Please design the pinion that drives a welding robot's base axis. We need 150 a year.

Measure from the motor's mounting face. The shaft is 22 mm across and 45 long, with a 6 mm wide key that stands 13.5 mm from the shaft's centre and runs from 18 to 44 mm. The mating gear has 112 teeth, module 1.5, 20 degrees. It is 14 mm wide, lies between 30 and 44 mm, and has its axis 105 mm away. The pair should have 0.12 mm of backlash, half of it from the pinion.

A reducer begins at 46 mm, and the hole round the pinion is 56 mm across. The motor gives 5.7 N m steadily and 16 N m at its peak, at up to 4,780 rpm and in both directions. The gears run in grease.

The centre distance fixes the tooth count: 2 × 105 / 1.5 − 112 = 28. At 16 N m the tooth force is 16 / 0.021 = 760 N. Over 14 mm of face that bends a tooth with roughly 100 MPa, so wear decides the material. I use 16MnCr5, hobbed, case-hardened and ground.

The teeth are 16 mm wide and overlap the gear by 1 mm at each side, so a small error along the shaft costs no contact. They end flush with the shaft, 1 mm short of the reducer.

A 36 mm hub points toward the motor and makes the whole pinion 30 mm long. It is smaller than the 38.25 mm root circle, so the hob runs out freely over it. Above the broached keyway, 5.3 mm of steel remains under the teeth. An M4 set screw in the hub, opposite the key, holds the pinion along the shaft.

The model, in CadQuery:

```python
"""Pinion of the robot's base axis, J1.

z = 0 is the toothed end, 45 mm from the motor's mounting face, and z points toward the motor.
"""

import math
import cadquery as cq

KEY = {8: (3, 1.4), 10: (3, 1.4), 14: (5, 2.3), 22: (6, 2.8)}  # DIN 6885: shaft, then key width and depth in the hub
SHAFT = 22
MODULE = 1.5
TEETH = 28
WIDTH = 16
BACKLASH = 0.06
TIP_R = MODULE * (TEETH + 2) / 2


def polar(radius, angle):
    return radius * math.cos(math.radians(angle)), radius * math.sin(math.radians(angle))


def teeth(blank):
    """Cuts involute teeth, 20 degrees, into a blank that is turned to the tip circle."""
    pitch_r = MODULE * TEETH / 2
    base_r, root_r, out_r = pitch_r * math.cos(math.radians(20)), pitch_r - 1.25 * MODULE, TIP_R + 0.25

    def half_gap(r):
        pressure = math.acos(min(base_r / r, 1))
        involute = math.tan(pressure) - pressure - (math.tan(math.radians(20)) - math.radians(20))
        return 90 / TEETH + math.degrees(involute + BACKLASH / (2 * pitch_r))

    gap = (
        cq.Workplane("XY")
        .moveTo(*polar(root_r, half_gap(base_r)))
        .lineTo(*polar(base_r, half_gap(base_r)))
        .threePointArc(polar(pitch_r, half_gap(pitch_r)), polar(out_r, half_gap(out_r)))
        .lineTo(*polar(out_r, -half_gap(out_r)))
        .threePointArc(polar(pitch_r, -half_gap(pitch_r)), polar(base_r, -half_gap(base_r)))
        .lineTo(*polar(root_r, -half_gap(base_r)))
        .close()
        .extrude(WIDTH)
        .val()
    )
    gaps = (
        cq.Workplane("XY")
        .polarArray(0, 180 / TEETH, 360, TEETH)
        .eachpoint(lambda loc: gap.moved(loc))
    )
    return blank.cut(gaps)


J1_HUB = 36
PINION_L = 30
SET_SCREW_Z = 23
SET_SCREW_D = 4
EDGE = 0.4

bore_r, hub_r = SHAFT / 2, J1_HUB / 2
profile = [
    (bore_r, EDGE),
    (bore_r + EDGE, 0),
    (TIP_R - EDGE, 0),
    (TIP_R, EDGE),
    (TIP_R, WIDTH - EDGE),
    (TIP_R - EDGE, WIDTH),
    (hub_r, WIDTH),
    (hub_r, PINION_L - EDGE),
    (hub_r - EDGE, PINION_L),
    (bore_r + EDGE, PINION_L),
    (bore_r, PINION_L - EDGE),
]
piece = cq.Workplane("XZ").polyline(profile).close().revolve(360, (0, 0, 0), (0, 1, 0))
piece = teeth(piece)

# keyway
wide, deep = KEY[SHAFT]
piece = piece.cut(cq.Workplane("XY").box(bore_r + deep, wide, 4 * PINION_L, centered=(False, True, True)))

# set screw
set_screw = (
    cq.Workplane("YZ", origin=(-hub_r, 0, SET_SCREW_Z))
    .circle(SET_SCREW_D / 2)
    .extrude(hub_r - bore_r + 1)
)
result = piece.cut(set_screw)
```
